A propeller motor sheds 16 W inside a sealed plastic can under water, and the air round it is a poor path out. Design something to carry the heat across that gap.

Measured from the can's open end, the gearmotor is 36 mm across up to 27 mm, then 35.8 mm up to 84 mm. The can's bore is 39.4 mm at the open end and narrows by 0.55 degrees a side. The can is pushed over the motor by hand as the last step, and must not be stretched, since it is thin and has to stay tight. Air must be able to escape as it goes on. The motor's surface may reach 70 °C. There is one in each robot, 20,000 a year.

The gap is 1 to 1.7 mm, and a soft filler has to meet a hard tapered bore. I use silicone filled with alumina, at about 2 W/(m K), which stands the heat easily.

Rubber doesn't compress; it only moves aside. A sleeve that filled the gap with some squeeze would jam, or stretch the can. So the body clears the can by 0.15 mm, and only six narrow ribs touch it, squeezed by 0.15 mm. The rubber they displace has room beside them. The thin film of air that remains costs about 0.6 K/W.

The sleeve runs from 3 to 83 mm, nearly the whole motor. Its bore has a step at 27 mm to fit both diameters, and its outside follows the can's taper, so it tightens only over the last of the stroke. A slit along its full length, 2 mm wide at the can's open end and 3.7 mm at the other, lets the air out.

It is moulded in silicone and stripped off a stepped core.

The part in build123d (millimetres):

```python
"""Heat sleeve. Alumina-filled silicone, 2 W/(m K), wedged by its ribs between motor and can: 2 K/W to the water in all. The slit lets the air out."""

from math import radians, tan
from build123d import *

ADD = Mode.ADD
CUT = Mode.SUBTRACT
DRAFT, RIB_DRAFT = 1, 0.6
CAN_BORE = 39.4
CAN_DRAFT = 0.55
HEAT_Z, HEAT_SQUEEZE, HEAT_SLIT = (3, 83), 0.15, 2  # the sleeve between the propeller's motor and its can
HEAT_PLAY, HEAT_RIBS, HEAT_RIB_D = 0.15, 6, 1  # its body clears the can, and only its ribs are squeezed
MOTOR_D = 36
PROPELLER_MOTOR = (27, 57, 35.8)


def lean(height, angle=DRAFT):
    return abs(height) * tan(radians(angle))


def outline(*corners):
    """A sketch through (x, y) corners; (x, y, r) is a rounded one."""
    with BuildSketch() as sketch:
        Polygon(*[c[:2] for c in corners], align=None)
        for x, y, r in (c for c in corners if len(c) == 3 and c[2] > 0):
            fillet(sketch.vertices().sort_by_distance((x, y, 0))[0], r)
    return sketch.sketch


def prism(sketch, z0, z1, draft=RIB_DRAFT, mode=ADD, on=Plane.XY):
    """Extrudes a sketch from z0 to z1 above a plane; its sides lean in toward z1."""
    solids = []
    for face in sketch.faces():
        solid = extrude(Pos(0, 0, z0) * face, abs(z1 - z0), dir=(0, 0, z1 - z0), mode=Mode.PRIVATE).solid()
        if draft:
            sides = [f for f in solid.faces() if abs(f.normal_at().Z) < 1e-6]
            solid = solid.draft(sides, Plane((0, 0, z0), z_dir=(0, 0, z1 - z0)), draft)
        solids.append(on.location * solid)
    add(solids, mode=mode)


def pad(x0, x1, y0, y1, z0, z1, r=0, draft=RIB_DRAFT, mode=ADD, on=Plane.XY):
    """A rectangular boss or pocket, at its full size at z0."""
    prism(outline((x0, y0, r), (x1, y0, r), (x1, y1, r), (x0, y1, r)), z0, z1, draft, mode, on)


def spun(*corners, mode=ADD, on=Plane.XY):
    """Revolves (r, z) corners about the plane's normal."""
    solid = revolve(Plane.XZ.location * outline(*corners).face(), Axis.Z, mode=Mode.PRIVATE).solid()
    add(on.location * solid, mode=mode)


def disc(d):
    with BuildSketch() as sketch:
        Circle(d / 2)
    return sketch.sketch


def can_r(z):
    """The can's inside, z above its flange."""
    return CAN_BORE / 2 - lean(z, CAN_DRAFT)


(z0, z1), (gearbox, _, motor_d) = HEAT_Z, PROPELLER_MOTOR
foot, top = (Vector(can_r(z) + HEAT_SQUEEZE - HEAT_RIB_D / 2, 0, z) for z in HEAT_Z)
with BuildPart() as rib:
    extrude(Pos(foot) * disc(HEAT_RIB_D), (top - foot).length, dir=top - foot)
with BuildPart() as sleeve:
    spun((MOTOR_D / 2, z0), (can_r(z0) - HEAT_PLAY, z0), (can_r(z1) - HEAT_PLAY, z1), (motor_d / 2, z1), (motor_d / 2, gearbox), (MOTOR_D / 2, gearbox))
    with PolarLocations(0, HEAT_RIBS):
        add(rib.part)
    pad(-HEAT_SLIT / 2, HEAT_SLIT / 2, 0, CAN_BORE, z0, z1, mode=CUT, draft=-RIB_DRAFT)

result = sleeve.part
```
